Between the front deck and a raised wall, a robot's hull has an opening to be covered against rain, and uncovered for work on the leads. From the middle of the seam with the front deck, the cover may reach 200 mm to each side and 102 mm back, where the wall stands. It rests on the 8 mm side walls, with M4 threads at x ±196, 22 and 64 mm back, and on two crossbars that support it up to 15 mm and from 72 mm back, with M4 threads at x 0, ±80 and ±160, 8 and 95 mm back. Like the hull's other plates, it is bedded on non-setting sealant, which keeps the rain out of the joints. Someone may lean on it with 300 N. Sixty robots are built a year.

A flat sheet is enough, because the crossbars leave only 57 mm unsupported. With 300 N in the middle of that gap, spread over a strip 100 mm wide, 3 mm of 5052 sees 300 × 57 / 4 / 150 = 28.5 MPa.

The sheet is 400 mm wide and 101.4 mm long. It stays 0.3 mm short of the seam and of the wall, so it can be lifted out straight up, with powder coat on its edges. Fourteen 4.5 mm holes match the M4 threads below; the cover has no threads of its own to wear.

Laser cutting makes outline and holes in one go, with nothing to bend or machine after it.

The model, in CadQuery:

```python
"""Rear deck. y runs back, with the seam to the front deck at y = 300; the underside lies on z = 0."""

import cadquery as cq

SIDES = (1, -1)
CLEAR = {3: 3.4, 4: 4.5, 5: 5.5, 6: 6.6, 8: 9, 10: 11}  # clearance holes
HALF = 200
SKIN = 3
SIDE_T = 8
SEAM, STEP = 300, 402  # between the decks; front of the raised wall
EDGE = HALF - SIDE_T / 2
BAR_W = 30
BAR_ROW = 8
BAR_Y = (SEAM, STEP - BAR_W / 2)
BAR_SCREWS = (-160, -80, 0, 80, 160)
REAR_DECK_Y = (322, 364)
REAR_DECK_SCREWS = [(s * EDGE, y) for s in SIDES for y in REAR_DECK_Y] + [(x, y + BAR_ROW) for x in BAR_SCREWS for y in BAR_Y]

deck = (
    cq.Workplane("XY")
    .center(0, (SEAM + STEP) / 2)
    .rect(2 * HALF, STEP - SEAM - 2 * 0.3)
    .extrude(SKIN)
)
holes = cq.Workplane("XY").pushPoints(REAR_DECK_SCREWS).circle(CLEAR[4] / 2).extrude(SKIN)

result = deck.cut(holes)
```
